- The part leads process gas from a steel tube into a ceramic pressure cell, and is the cell's only rigid support. Heights are from the cell's underside.
- Cell: 38 mm across, about 45 g, alumina. A 5 mm hole, opened to 5.6 mm at the underside, runs 4.5 mm up to the gas space.
- Tube: 316L, 3.3 mm bore, with its end face at −5 mm. A cuff of 4.95 mm bore and 5.7 mm outside stands 0.5 mm above that face.
- Both joints are permanent. Helium leak of the whole gauge: 1 × 10⁻⁹ mbar·l/s at most.
- The cell joint is made first, in a furnace at about 800 °C. The tube is joined afterwards, from the side.
- Pressure: vacuum to 2.6 bar absolute, which pushes the cell off with 0.16 MPa × 20 mm² = 3 N.
- Chlorine and oxygen plasma at 100 °C.
- Room round it: 17 mm across.
- 3,000 a year.

Steel brazed straight to alumina would strain the joint as it cools. It shrinks about 9 ppm/K more, which over a 9 mm joint and 750 K is 9 × 9e-6 × 750 = 0.06 mm. Kovar stays much closer to alumina and still welds to 316L, so I turn the stub from Kovar bar.

A flange 9 mm across and 1 mm thick is brazed to the cell's underside. Outside the hole's chamfer it has 39 mm² of joint, ample for 3 N. A 4.9 mm spigot goes 3 mm up the hole with 0.05 mm a side, which centres the stub and ends 1.5 mm short of the gas space.

Below, the same 4.9 mm shank drops into the tube's cuff and seats on its end face. The 3.3 mm bore matches the tube's. The laser has to melt the cuff as well as the stub's 0.8 mm wall, (5.7 − 3.3) / 2 = 1.2 mm in all, which is still thin enough to weld right through. The weld lies 4 mm below the flange, away from the braze.

Kovar is mostly iron and chlorine attacks it, so 15 µm of nickel goes on after brazing. The weld then melts through this coat and leaves a bare ring in the bore, of Kovar mixed with 316L. That ring is one weak spot. The other is the 0.05 mm gap round the spigot, which is open to the gas at its top: plating hardly reaches down it, so Kovar and braze stay bare there. A sample that has been brazed, plated and welded has to be tried in chlorine at 100 °C before the stub is released.

The model, in CadQuery:

```python
"""Stub. Origin on the brazed face"""

import cadquery as cq

NECK_Z = 30
CELL_Z = 35
STUB_D, STUB_BORE, STUB_FLANGE_D, STUB_FLANGE_H, STUB_UP, STUB_DOWN = 4.9, 3.3, 9, 1, 3, CELL_Z - NECK_Z

flange = cq.Workplane("XY").circle(STUB_FLANGE_D / 2).extrude(-STUB_FLANGE_H)

stub = (
    cq.Workplane("XY", origin=(0, 0, -STUB_DOWN))
    .circle(STUB_D / 2)
    .extrude(STUB_DOWN + STUB_UP)
    .union(flange)
    .faces(">Z")
    .workplane(origin=(0, 0, STUB_UP))
    .hole(STUB_BORE)
)

result = stub
```
